A linear-motor axis lies on its side as the bridge of a gantry robot, and its open front needs closing against fingers and debris. Depths are measured forward from the bridge's back face, widths from its centreline.

- Legs stand at both ends, 660 mm apart.
- At each end a boss 28 mm wide and 18 mm long offers a flat at depth 67.5, with two M4 threads 10 mm either side of centre, 13 mm from the leg.
- The carriage moves behind the part: a rib 46 mm wide up to depth 64, and a deck up to depth 58 on both sides of it.
- The carriage's arms pass outside, from 36 mm off the centreline, and carry a plate at depth 75.
- The bridge's side walls end at depth 51, with their inner faces 43 mm off the centreline. The deck runs out over them to the arms.
- The robot runs inside a guard, whose switch stops it when the guard is opened.
- A 10 N push at mid-length must not make it touch the carriage.

Make 200 a year, for indoor use.

The part has to fit between a moving rib, a deck, two arms and a plate along its whole length. A constant section does that, so it is extruded in 6063-T6 and sawn to 659.6 mm, 0.2 mm short at each leg.

The web is 2 mm thick and rests on the bosses at 67.5, which leaves 3.5 mm over the rib. Along both edges the section thickens to lips 7 mm wide that reach back to depth 59. They close the gap to the deck to 1 mm and stiffen the web: with about 2,300 mm⁴ over 634 mm, 10 N bends it 0.3 mm.

The sides lie 34 mm from the centreline, 2 mm inside the arms. Outer corners have a 9.5 mm radius, so there is no sharp edge where hands reach in. Four 4.5 mm holes take M4 button heads. These stand 2.2 mm proud and pass 3.3 mm behind the moving plate.

The cover does not keep fingers out by itself. Between each lip and the bridge's side wall, 9 mm further out and 8 mm further back, a slot about 12 mm wide stays open for the deck, and a finger in it can be crushed. The deck needs this slot, so the axis must not run without the guard and its switch. Small debris can also fall through the upper slot. The wall above shelters the upper rail, but what bounces inward can settle on the lower one, so both rails must be checked and cleaned regularly.

The part in CadQuery (millimetres):

```python
"""Y cover."""

import cadquery as cq

CLEARANCE = {2.5: 3.1, 3: 3.4, 4: 4.5, 5: 5.5}
DIE_R = 0.5  # corners of the extrusions
COVER_SCREW = 4
Y_LENGTH = 660
Y_TOP = 69.5
T, HALF, LIP, EDGE, R, INSET, PITCH = 2, 34, 27, 59, 9.5, 13, 20
INNER_R = 3

cover_l = Y_LENGTH - 2 * 0.2

channel = (
    cq.Workplane("XY", origin=(0, 0, EDGE))
    .box(cover_l, 2 * LIP, Y_TOP - T - EDGE, centered=(True, True, False))
    .edges("|X and >Z")
    .fillet(INNER_R)
)

cover = (
    cq.Workplane("XY", origin=(0, 0, EDGE))
    .box(cover_l, 2 * HALF, Y_TOP - EDGE, centered=(True, True, False))
    .edges("|X and >Z")
    .fillet(R)
    .cut(channel)
    .edges("|X and <Z")
    .fillet(DIE_R)
    .faces(">Z")
    .workplane(origin=(0, 0, Y_TOP))
    .rarray(Y_LENGTH - 2 * INSET, PITCH, 2, 2)
    .hole(CLEARANCE[COVER_SCREW])
)

result = cover
```
